Three sheaves run side by side in a hand-hoisting block, each at its own speed. Design one to serve in all three places: 30,000 a year.

It is the trade's 76 mm size, measured over the rim, for 10 to 12 mm fibre rope. It turns on a fixed steel axle of 11.9 mm diameter, between plates 18 mm apart, with 0.5 to 1.2 mm of end play. The rope must not be able to slip down beside the rim. Tubes of 11.1 mm diameter cross the bay 58 mm above and 50 mm below the axle's centre.

Two rope parts press it on the axle with 700 N, or 1,400 N at proof load. Lifts are slow and occasional, in rain and dust. Users must be able to oil the bearing with the block assembled. Keep it light and cheap; there is no money for a bought bearing.

Cast iron runs well on greased steel, so the 12 mm bore is itself the bearing, at 700 / (11.9 × 12.6) = 4.7 MPa.

The hub is 17.2 mm wide, which gives 0.8 mm of end play. The rim is 16 mm wide, so the hub rubs first, and the gap beside the rim stays under 2 mm, too small for the rope. The groove has a 6.3 mm radius, just over that of a 12 mm rope, and its lips are rounded.

Between hub and rim there is only a 7 mm web with six 9 mm holes. The sand forms these with 5° of draft and 3 mm fillets. Bore and groove are then cut in one chucking so that they run true.

For oiling, a 3 mm hole runs from the groove's root to a grease ring in the bore. It passes inside the web, between two of the holes, with 2 mm of iron on either side. The bore is left unpainted.

CAD program (FreeCAD, mm):

```python
"""Sheave."""

from math import cos, radians, sin, tan

import FreeCAD as App
import Part
from FreeCAD import Vector

BAY = 18
SHEAVE_D, RIM_W, RIM_EDGE = 76, 16, 0.5
GROOVE_R, GROOVE_DEPTH, GROOVE_FLANK = 6.3, 5.5, 25  # 1.05 x the radius of a 12 mm rope
BORE, HUB_D, HUB_W, BORE_EDGE = 12, 24, BAY - 0.8, 0.3
RIM_INSIDE_D, WEB_T, WEB_FILLET, CAST_DRAFT = 56, 7, 3, 5
WEB_HOLES, WEB_HOLE_D, WEB_HOLE_CIRCLE = 6, 9, 40
OIL_HOLE, OIL_SINK, OIL_RING_D, OIL_RING_W = 3, 4, 14, 4  # from the groove's root to a ring of grease in the bore

ORIGIN, AXIS = Vector(0, 0, 0), Vector(0, 0, 1)


def groove_points():
    """Radius and half width where the groove's root meets its flank, and at its mouth."""
    flank = radians(GROOVE_FLANK)
    r, z = SHEAVE_D / 2 - GROOVE_DEPTH + GROOVE_R * (1 - sin(flank)), GROOVE_R * cos(flank)
    return (r, z), (SHEAVE_D / 2, z + (SHEAVE_D / 2 - r) * tan(flank))


def sheave_hollows(depth):
    """What the sand forms: a drafted recess in each side, and the holes of the web."""
    lean = depth * tan(radians(CAST_DRAFT))
    hub, rim, floor = HUB_D / 2, RIM_INSIDE_D / 2, WEB_T / 2
    points = [(hub, floor), (rim, floor), (rim + lean, floor + depth), (hub - lean, floor + depth), (hub, floor)]
    profile = Part.makePolygon([Vector(x, 0, y) for x, y in points])
    recess = Part.Face(profile).revolve(ORIGIN, AXIS, 360)
    floor_edges = [
        e for e in recess.Edges
        if isinstance(e.Curve, Part.Circle) and abs(e.Curve.Center.z - floor) < 1e-6
    ]
    recess = recess.makeFillet(WEB_FILLET, floor_edges)
    cone = Part.makeCone(
        WEB_HOLE_D / 2, WEB_HOLE_D / 2 + WEB_T * tan(radians(CAST_DRAFT)), WEB_T, Vector(WEB_HOLE_CIRCLE / 2, 0, 0)
    )
    holes = [cone.rotated(ORIGIN, AXIS, i * 360 / WEB_HOLES) for i in range(WEB_HOLES)]
    side = recess.multiFuse(holes)
    return side.fuse(side.mirror(ORIGIN, AXIS))


(r, z), mouth = groove_points()
rim, hollows = SHEAVE_D / 2, sheave_hollows(HUB_W)
half = [
    (r, z), mouth, (rim, RIM_W / 2), (WEB_HOLE_CIRCLE / 2, RIM_W / 2), (WEB_HOLE_CIRCLE / 2, HUB_W / 2),
    (BORE / 2 + BORE_EDGE, HUB_W / 2), (BORE / 2, HUB_W / 2 - BORE_EDGE),
]
outline = Part.makePolygon([Vector(x, 0, y) for x, y in half + [(x, -y) for x, y in reversed(half)]])
root = Part.Arc(Vector(r, 0, -z), Vector(rim - GROOVE_DEPTH, 0, 0), Vector(r, 0, z)).toShape()
sheave = Part.Face(Part.Wire(outline.Edges + [root])).revolve(ORIGIN, AXIS, 360)
rim_edges = [e for e in sheave.Edges if isinstance(e.Curve, Part.Circle) and abs(e.Curve.Radius - rim) < 1e-6]
sheave = sheave.makeFillet(RIM_EDGE, rim_edges)
sheave = sheave.cut(hollows)
sheave = sheave.cut(Part.makeCylinder(OIL_RING_D / 2, OIL_RING_W, Vector(0, 0, -OIL_RING_W / 2)))

oil_top, inward = Vector(0, rim - GROOVE_DEPTH + 1, 0), Vector(0, -1, 0)
sink_r = OIL_SINK / 2 + 1
sheave = sheave.cut(Part.makeCylinder(OIL_HOLE / 2, rim - GROOVE_DEPTH, oil_top, inward))
sheave = sheave.cut(Part.makeCone(sink_r, 0, sink_r, oil_top, inward))

result = sheave.removeSplitter()
Part.show(result)
```
